Under the drawers of a steel cabinet lies a sheet that catches dropped blanks. They are steel, 50 mm across and 35 mm long, and nothing is stored on it. 200 a year.

Datum: the cabinet's middle, seen from above; X across, Y front to back.
- It rests on a front and a rear rail, each 40 mm wide, with centre lines at Y = ±355.5 mm. Each has two M4 threads at X = ±230 mm.
- Posts stand on both sides with their inner faces at X = ±258 mm. Side rails start at X = ±288 mm.
- Front and rear panels close the cabinet at Y = ±375.5 mm.
- Four floor anchors stand below at X = ±222, Y = ±307.5 mm. A socket wrench for a 19 mm hexagon must reach them from above.
- It slides in from the front after the frame is welded and coated.

A flat sheet will do, because it holds only what falls on it. It is laser cut from 2 mm DC01 and powder coated all over.

At 512 x 739 mm it passes between the posts with 2 mm on each side and ends 6 mm short of both panels. This leaves slots of 32 mm along the side rails, too narrow for a blank 35 mm long. Notching the sheet round the posts would close them, but it could then no longer slide in from the front.

Only the front and rear rails carry it, across a clear span of 671 mm. Counted as freely supported, it sags about 3 mm under its own weight, which does no harm here.

Four 5.5 mm holes take M4 screws and allow for the welded frame. Four 36 mm holes let the socket down to the anchors.

CAD program (build123d, mm):

```python
"""Floor."""

from dataclasses import dataclass
from build123d import *

@dataclass(frozen=True)
class Holes:
    """Like holes, drilled into a face whose normal points out of the piece."""

    face: Plane
    spots: list
    d: float
    depth: float
    thread: float = 0  # size of the tap
    tapped: float = 0  # its depth
    sink: float = 0  # diameter of a countersink
    reamed: bool = False

    def places(self, lift=0):
        return [self.face.location * Pos(x, y, lift) for x, y in self.spots]


def grid_of(xs, ys):
    return [(x, y) for y in ys for x in xs]


def turned(outline, at=Plane.XY):
    """The solid that an outline of (radius, height) sweeps about the plane's normal."""
    with BuildPart() as solid:
        with BuildSketch(Plane.XZ):
            with BuildLine():
                Polyline(*outline, close=True)
            make_face()
        revolve(axis=Axis.Z)
    return at.location * solid.part


def drills(*patterns):
    """The solids that these hole patterns take away."""
    tools = []
    for h in patterns:
        if h.thread:
            mouth = [(h.thread / 2, 0), (h.thread / 2, -h.tapped), (h.d / 2, -h.tapped)]
        elif h.sink:
            mouth = [(h.sink / 2, 0), (h.d / 2, (h.d - h.sink) / 2)]
        else:
            mouth = [(h.d / 2, 0)]
        tool = turned([(0, 0), *mouth, (h.d / 2, -h.depth), (0, -h.depth)])
        tools += [place * tool for place in h.places()]
    return tools


def top(z):
    return Plane.XY.offset(z)


WIDTH = 660
DEPTH = 755
PANEL_T = 2
POST = (70, 40)
RAIL = (40, 80)
FRAME_X = WIDTH / 2 - PANEL_T
INNER_X = FRAME_X - POST[0]
FLOOR_SCREWS = (-230, 230)
LUG = (88, 56)
JACK_IN = 22
JACK_ACCESS = 36
POST_Y = PANEL_T + POST[1] / 2
LUG_X, LUG_Y = FRAME_X - RAIL[0] - LUG[0] / 2, DEPTH / 2 - PANEL_T - POST[1] - LUG[1] / 2  # from the cabinet's middle
JACKS = grid_of((JACK_IN - LUG_X, LUG_X - JACK_IN), (-LUG_Y, LUG_Y))


def plate(length, width, thickness, corner, *holes):
    """A rectangular plate that lies on z = 0."""
    with BuildPart() as blank:
        with BuildSketch():
            RectangleRounded(length, width, corner)
        extrude(amount=thickness)
        add(drills(*holes), mode=Mode.SUBTRACT)
    return blank.part


def through(thickness, spots, d):
    return Holes(top(thickness), spots, d, thickness)


rails = (POST_Y - DEPTH / 2, DEPTH / 2 - POST_Y)

result = plate(2 * INNER_X - 4, DEPTH - 16, PANEL_T, 3, through(PANEL_T, grid_of(FLOOR_SCREWS, rails), 5.5), through(PANEL_T, JACKS, JACK_ACCESS))
```
